Two of a racing quadcopter's four rotors turn anticlockwise, seen from above. This is their propeller. Heights are from the motor's top face, on which it stands.

- Shaft: plain, hardened, 1.5 in diameter, ending at height 4.8. The propeller is pushed on by hand tools, held by its grip alone, and levered off again.
- Pilots may add two M2 screws, 5 apart, into the motor.
- Thrust 0.7 N at 35,000 rpm, with a shaft torque of about 4.7 mN m.
- Nominal size 2 inches. The nearest fixed part is 27.2 mm from the axis.
- It will hit gates and grass. It should bend before it breaks.
- Damp, sun, 0 to 40 °C.
- 6,000 a year.

Thin twisted blades at 6,000 a year call for injection moulding. I choose unfilled PA6: it flows into thin sections and bends in a crash.

Four blades reach a radius of 25.15 mm, 2 mm inside the nearest part. At 17.5 mm the chord is 7.7 mm, set at about 21°. The blades thin from the root to 0.65 mm. Spin stress near the root is about ρω²(R² − r²)/2 = 4.5 MPa, so crashes matter more than speed.

The hub is 5.5 mm high, with a lobe at each blade. Its bore starts 1.7 mm wide to find the shaft, then narrows to 1.42 mm. It grips about 2.4 mm of the shaft with 0.08 mm of interference. With ±0.035 mm of moulding scatter at least 0.045 mm remains. Nylon creeps and takes up water, so the grip after ageing is still to be measured. Two 2.2 mm holes take the optional screws.

The hub tapers 1° both ways from its parting line, so it leaves both mould halves.

CAD program (build123d, mm):

```python
"""Propeller CCW."""

import functools
import math
from build123d import *

M2_CLEAR = 2.2
PROP_SCREW_R = 2.5
HUB_H, HUB_PARTING, DRAFT = 5.5, 2.8, 1
HUB_LOBE, HUB_WAIST = (6.1, 1.7), (3.8, 4)  # corners of the four-lobed hub: distance from the axis, and rounding
HUB_BORE, HUB_MOUTH, HUB_LEAD = 1.42, 1.7, (1.9, 2.3)  # a clear mouth, a lead-in, then a press fit on 2.5 of the plain 1.5 shaft
BLADE = ((2.6, 2.2, 4.2, -2.3, 1.6, 2.4, 0), (4.5, 2.1, 3.9, -2.4, 1.7, 1.4, 0.1), (6.5, 2.2, 4, -2.7, 1.8, 0.8, 0.1),
         (9, 2.5, 4.3, -2.9, 1.9, 0.7, 0.2), (13, 3.1, 4.6, -3.4, 2, 0.65, 0.2), (17.5, 3.4, 4.7, -3.8, 1.9, 0.65, 0.2),
         (21.5, 3.3, 4.4, -3.7, 1.7, 0.65, 0.2), (23.8, 2.4, 3.9, -3.2, 1.7, 0.65, 0.1), (25, 0.9, 3.1, -2.7, 1.7, 0.65, 0.1))
FOIL = ((0, 0.3), (0.05, 0.8), (0.12, 0.95), (0.3, 1), (0.75, 1), (0.92, 0.85), (1, 0.3))  # share of the chord from the leading edge, share of the thickness


def sin(degrees):
    return math.sin(math.radians(degrees))


def cos(degrees):
    return math.cos(math.radians(degrees))


def tan(degrees):
    return math.tan(math.radians(degrees))


def outline(*corners):
    """A face through corners (x, y) or (x, y, radius)."""
    with BuildSketch(mode=Mode.PRIVATE) as face:
        with BuildLine():
            Polyline(*[c[:2] for c in corners], close=True)
        make_face()
        for x, y, radius in (c for c in corners if len(c) == 3):
            fillet(face.vertices().sort_by_distance((x, y, 0))[0], radius)
    return face.sketch


def turned(*corners):
    """The section (radius, z) of a piece that is revolved about z."""
    with BuildSketch(Plane.XZ) as section:
        add(outline(*corners))
    return section.sketch


def blade_section(x, y1, z1, y0, z0, thickness, camber):
    half = thickness / 2 * math.hypot(1, (z1 - z0) / (y1 - y0))
    upper, lower = ([(y1 + (y0 - y1) * c, z1 + (z0 - z1) * c + 4 * camber * c * (1 - c) + j * half * t) for c, t in FOIL] for j in (1, -1))
    with BuildSketch(Plane.YZ.offset(x), mode=Mode.PRIVATE) as section:
        with BuildLine():
            Spline(*upper)
            Line(upper[-1], lower[-1])
            Spline(*lower)
            Line(lower[0], upper[0])
        make_face()
    return section.sketch


def hub_outline():
    return outline(*[(r * cos(45 * k), r * sin(45 * k), rounding) for k, (r, rounding) in enumerate((HUB_LOBE, HUB_WAIST) * 4)])


@functools.cache
def make_propeller_ccw():
    with BuildPart() as blade:
        loft([blade_section(*row) for row in BLADE])
    with BuildPart() as propeller:
        for z in (0, HUB_PARTING, HUB_H):
            with BuildSketch(Plane.XY.offset(z)):
                add(hub_outline())
                scale(by=1 - abs(z - HUB_PARTING) * tan(DRAFT) / HUB_WAIST[0])
        loft(ruled=True)
        fillet(propeller.edges().group_by(Axis.Z)[-1], 0.3)
        with PolarLocations(0, 4):
            add(blade.part)
        revolve(turned((0, 0), (HUB_MOUTH / 2, 0), (HUB_MOUTH / 2, HUB_LEAD[0]), (HUB_BORE / 2, HUB_LEAD[1]), (HUB_BORE / 2, HUB_H), (0, HUB_H)),
                Axis.Z, mode=Mode.SUBTRACT)
        with BuildSketch():
            with PolarLocations(PROP_SCREW_R, 2):  # standard T-mount, two M2 holes 5 apart, left empty
                Circle(M2_CLEAR / 2)
        extrude(amount=HUB_H, mode=Mode.SUBTRACT)
    return propeller.part


result = make_propeller_ccw()
```
